When a robot's shoulder or elbow overruns its travel, a cast striker swings against a cast lug, and this pad cushions the meeting. The lug's flat seat has two M6 threads 20 mm apart on a line that points away from the joint's axis; midway between them is the datum. At first touch the striker's flat flank should stand 20 mm above the seat and parallel to it, and striker and lug overlap by about 40 x 40 mm round the datum. At the shoulder's peak torque of 17.5 kN m, 246 mm from the axis, the striker presses with 71 kN, which the lug can bear. Oil mist and weld dust are about; each robot has four such places, so 12,000 are needed a year.

The pad has to soften first contact and leave the force to the lug. I mould it from NBR, which stands oil, at 90 Shore A. The block is 42 x 40 mm to cover the overlap, and 20 mm high to meet the flank.

Two wells of about 12 mm take the screw heads. Each screw clamps a 4 mm steel sleeve in an 8.1 mm hole, so the rubber isn't crushed by tightening. A low M6 button head then ends about 7 mm above the seat, with nearly 13 mm of rubber standing over it.

The sides have 1.5° of draft and the wells widen upward, so the pad leaves a two-part mould parted at its sole. The top edge is rounded by 2 mm.

At 71 kN the 1,390 mm² of rubber would see about 50 MPa. That is far more than it can spring back from, so after a stop at full torque the pad is renewed. How far it flattens has to be tested.

The part in FreeCAD (millimetres):

```python
"""Stop pad."""

import math
import FreeCAD as App
import Part
from FreeCAD import Vector


STOP_PAD = (42, 40, 20)
STOP_PAD_HOLES = [(-10, 0), (10, 0)]


def oblong(width, height, radius, level=0):
    """The outline of a rounded rectangle at a level."""
    x, y = width / 2, height / 2
    u, v = x - radius, y - radius
    up = Vector(0, 0, 1)
    return Part.Wire([
        Part.makeLine(Vector(x, -v, level), Vector(x, v, level)),
        Part.makeCircle(radius, Vector(u, v, level), up, 0, 90),
        Part.makeLine(Vector(u, y, level), Vector(-u, y, level)),
        Part.makeCircle(radius, Vector(-u, v, level), up, 90, 180),
        Part.makeLine(Vector(-x, v, level), Vector(-x, -v, level)),
        Part.makeCircle(radius, Vector(-u, -v, level), up, 180, 270),
        Part.makeLine(Vector(-u, -y, level), Vector(u, -y, level)),
        Part.makeCircle(radius, Vector(u, -v, level), up, 270, 360),
    ])


def turned(profile, spots):
    """Revolves a profile about the Z axis through each spot."""
    corners = [Vector(r, 0, z) for r, z in profile]
    face = Part.Face(Part.makePolygon(corners + corners[:1]))
    body = face.revolve(Vector(0, 0, 0), Vector(0, 0, 1), 360)
    return [body.translated(Vector(x, y, 0)) for x, y in spots]


STOP_PAD_SLEEVE = (6.2, 8, 4)


def sleeve_holes(spots, sole, sleeve, top):
    """Holes in a rubber piece for sleeves, and for the heads of their screws."""
    return turned([(0, sole), (4.05, sole), (4.05 + 0.02 * sleeve[2], sole + sleeve[2]), (5.9, sole + sleeve[2]), (6.2, top), (0, top)], spots)


size = STOP_PAD
spots = STOP_PAD_HOLES
sleeve = STOP_PAD_SLEEVE

inset = size[2] * math.tan(math.radians(1.5))
block = Part.makeLoft([
    oblong(size[0], size[1], 5),
    oblong(size[0] - 2 * inset, size[1] - 2 * inset, 5 - inset, size[2]),
], True, True)
block = block.makeFillet(2, [e for e in block.Edges if e.CenterOfMass.z > size[2] - 0.01])
for hole in sleeve_holes(spots, 0, sleeve, size[2]):
    block = block.cut(hole)

result = block
Part.show(result)
```
